A drone's spray tank hangs from steel screws, but its HDPE roof is only 3 mm thick. This part is welded into the roof and gives each screw something to hold.

- Roof: a 20 mm hole in a flat land 43 mm across.
- Above: a metal bar 12 mm wide rests on this part, with its underside 3 mm above the roof. An M6 screw through the bar reaches 12 mm below that underside.
- Thread: a heat-set M6 brass insert, 12 mm long, for a 7 mm hole.
- Load: 400 N pulling the tank down off the screw, in a hard landing.
- Crop chemicals inside the tank must not reach the screw or leak out past it.
- Four to a tank, 800 a year.

Only HDPE welds soundly to an HDPE roof, so that settles the material. The part is round and small, and it is turned from bar.

A flange 40 mm across and 3 mm thick lies on the roof and brings its top level with the bar's underside. It fills the 43 mm land but for 1.5 mm all round. The ring that can be welded is about 950 mm², so 400 N puts 0.4 MPa on it. In the roof at the flange's edge the shear is about 1 MPa. Bending tries the roof far harder. If it is held all round at 40 mm from the hole's centre, where the tank's side stands, 400 N bends it to about 18 MPa at the flange's edge, and to more where it spans farther. HDPE yields near 25 MPa, so a hard landing may leave the roof dished round the flange. It should not fold: the sheet's full yield moment is 25 × 3² / 4 = 56 Nmm per mm, and 4π times that is about 700 N, provided that the weld is as strong as the sheet.

Below the flange a 19.8 mm spigot centres the part in the 20 mm hole and gives the insert its depth. The insert's hole is 7 mm wide and 14 mm deep, 2 mm more than the insert, which leaves room for displaced plastic. Under it, 5 mm of solid HDPE closes the end, so no liquid gets to the thread. A 1 mm chamfer leads the spigot in.

CAD program (CadQuery, mm):

```python
"""Tank boss. Closed at its inner end; it takes a heat-set M6 insert."""

import cadquery as cq

FIT = 0.1
BOSS_D, BOSS_T, BOSS_HOLE, BOSS_L, INSERT = 40, 3, 20, 19, (7, 12)  # welded pads that spread the tank's weight into its roof
BOSS_SPIGOT = BOSS_HOLE / 2 - FIT

boss = (
    cq.Workplane("XY")
    .circle(BOSS_D / 2)
    .extrude(BOSS_T)
    .faces("<Z")
    .workplane()
    .circle(BOSS_SPIGOT)
    .extrude(BOSS_L - BOSS_T)
    .faces("<Z")
    .edges()
    .chamfer(1)
    .faces(">Z")
    .workplane()
    .hole(INSERT[0], INSERT[1] + 2)
)

result = boss
```
